- One of two rods that keep the tool plate of a hand press from turning about its ram.
- Datum: the underside of the fixed plate from which the rod hangs. That plate is 15 mm thick and has a 16 mm pocket, 8 mm deep, with a countersunk M8 hole through to its top.
- A linear ball bush, 16 x 28 x 37 mm, runs on the rod. It lies 55 to 92 mm below the datum with the press open, and 135 to 172 mm with it closed.
- Load: a knock on the tool plate, 40 N sideways at the bush.
- Keep clear of the workpiece, 250 mm below the datum.
- 300 strokes of 80 mm a day, light oil.
- 24 a year, two to a bench.

Balls run directly on this rod, so its surface must be hard and ground. Shafting is sold that way in 16 mm, and sawing it to length is the whole job apart from the ends.

The length is 186 mm: 8 mm in the pocket and 178 mm below it. At the bottom of the stroke the rod still passes the bush by 6 mm, so every row of balls stays loaded on full steel. The workpiece remains over 70 mm away.

With the press closed, 40 N acts about 153 mm from the plate. The rod bends 40 x 153³ / (3 x 206,000 x 3,217) = 0.07 mm.

The top end is tapped M8, 16 mm deep, for a countersunk screw that draws it into the pocket. Chamfers of 1 mm protect the bush when it is slid on.

The model, in FreeCAD:

```python
"""Guide rod. Its top end is z = 0, which lies 8 mm above the datum, in the pocket."""

import FreeCAD as App
import Part
from FreeCAD import Vector

PITCH = {8: 1.25}
ROD_D = 16
ROD_L = 186


def bore(d, depth):
    return Part.makeCylinder(d / 2, depth, Vector(0, 0, -depth))


def tapped(m, depth):
    """A blind tapped hole, drilled three pitches deeper than its thread."""
    pitch = PITCH[m]
    return bore(m, depth).fuse(bore(m - pitch, depth + 3 * pitch))


rod = Part.makeCylinder(ROD_D / 2, ROD_L, Vector(0, 0, -ROD_L))
rod = rod.makeChamfer(1, [e for e in rod.Edges if isinstance(e.Curve, Part.Circle)])
rod = rod.cut(tapped(8, 16)).removeSplitter()

result = rod
Part.show(result)
```
